Each boot of a push-along toy robot hides two wheels. They need a tray that holds them together while the boot's two shells close round it, and keeps them in place afterwards.

Heights are from the floor, lengths from the boot's seam, widths from the tray's centre line.
- Wheels: 20 mm diameter, tread 10 wide, hub 11 wide, centred 30 in front of the seam and 6 behind. Steel axles 3 x 16 mm at height 10, dropped in from above.
- Sole: underside at 1.5 and inner face at 4.2, rising to about 1.9 and 4.6 toward the toe. Its opening is 9.7 mm half-wide at the seam, narrows 3 degrees both ways, and runs from 41.2 in front to 16.8 behind.
- Ribs in the boot at height 11.5, 6.4 to 8 out from centre, take the floor's push on the axles.
- The tray must not touch the floor or fall through.
- 120,000 a year.

The boot's ribs take the weight, so the tray only has to position the axles and stop them dropping. That allows open notches: each axle drops in from above with its wheel, and the boot's ribs close the notch when the shells meet. The notches stop 1.3 mm short of the tray's sides, which keeps the axles from creeping out.

A flange, 25.2 mm wide and 1.8 thick, lies just above the sole's inner face and is wider than the opening, so the tray cannot fall through. Below it the keel fills the opening, narrowing both ways as the opening does, with 0.1 mm a side. It ends at 2.3 mm height, 0.8 mm inside the sole at the seam and 0.4 mm at the toe.

The channel is 11.9 mm wide at the top for an 11 mm hub. The floor has two openings 18 mm long; a wheel is 17 mm long at that height.

Moulded ABS suits the light duty. The mould parts under the flange, and the tray tapers away from it in both directions.

The model, in CadQuery:

```python
"""Wheel carrier. Origin on the floor under the boot's seam, on the tray's centre line; the toe lies toward -Y."""

import cadquery as cq

WALL = 2.7
SHUT_OFF = 0.055  # slope of a face in whose window the mould's halves meet
SOLE_Z = 1.5  # the wheels stand so far proud; a boot pitches 5 degrees before toe or heel catches it
WHEEL_R = 10
WHEEL_Y = (-30, 6)
AXLE_D = 3
AXLE_L = 16
CARRIER_X, CARRIER_Y, CARRIER_FLANGE_Z = (5.8, 9.6), (-41, 16.6), SOLE_Z + WALL + 0.5


def downward(y, z):
    """A workplane that faces the floor, with its y axis along +Y."""
    return cq.Workplane(cq.Plane((0, y, z), (-1, 0, 0), (0, 0, -1)))


(inner, outer), flange, top = CARRIER_X, CARRIER_FLANGE_Z, WHEEL_R + AXLE_D / 2
length, middle = CARRIER_Y[1] - CARRIER_Y[0], (CARRIER_Y[0] + CARRIER_Y[1]) / 2
keel = [(outer - SHUT_OFF * abs(y), y) for y in (CARRIER_Y[0], 0, CARRIER_Y[1])]  # it narrows both ways, as the sole's opening does

# the tray, drawn both ways from the flange
carrier = (
    downward(0, flange)
    .polyline(keel + [(-x, y) for x, y in reversed(keel)])
    .close()
    .extrude(flange - SOLE_Z - 0.8, taper=1)
)
carrier = carrier.union(
    cq.Workplane("XY", origin=(0, middle, flange)).rect(2 * outer, length).extrude(top - flange, taper=1)
)

y0, y1 = CARRIER_Y[0] + 4, CARRIER_Y[1] - 3.5
carrier = carrier.union(
    cq.Workplane("XY", origin=(0, (y0 + y1) / 2, flange))
    .rect(2 * (outer + 3), y1 - y0)
    .extrude(1.8)
    .edges("|Z")
    .fillet(2)
)

carrier = carrier.cut(
    downward(middle, top).rect(2 * (inner + 0.15), length + 2).extrude(top - flange, taper=1)
)
carrier = carrier.cut(
    cq.Workplane("XY", origin=(0, 0, flange))
    .pushPoints([(0, y) for y in WHEEL_Y])
    .rect(2 * inner, 2 * WHEEL_R - 2)
    .extrude(-6)
)

for y in WHEEL_Y:  # notches for the axle
    r = AXLE_D / 2 + 0.05
    notch = (
        cq.Workplane("YZ")
        .polyline([
            (y - r - 0.15, top + 1),
            (y - r + 0.02, WHEEL_R - r + 0.03),
            (y + r - 0.02, WHEEL_R - r + 0.03),
            (y + r + 0.15, top + 1),
        ])
        .close()
        .extrude(AXLE_L / 2 + 0.2, both=True)
        .edges("|X")
        .edges("<Z")
        .fillet(r - 0.1)
    )
    carrier = carrier.cut(notch)

result = carrier
```
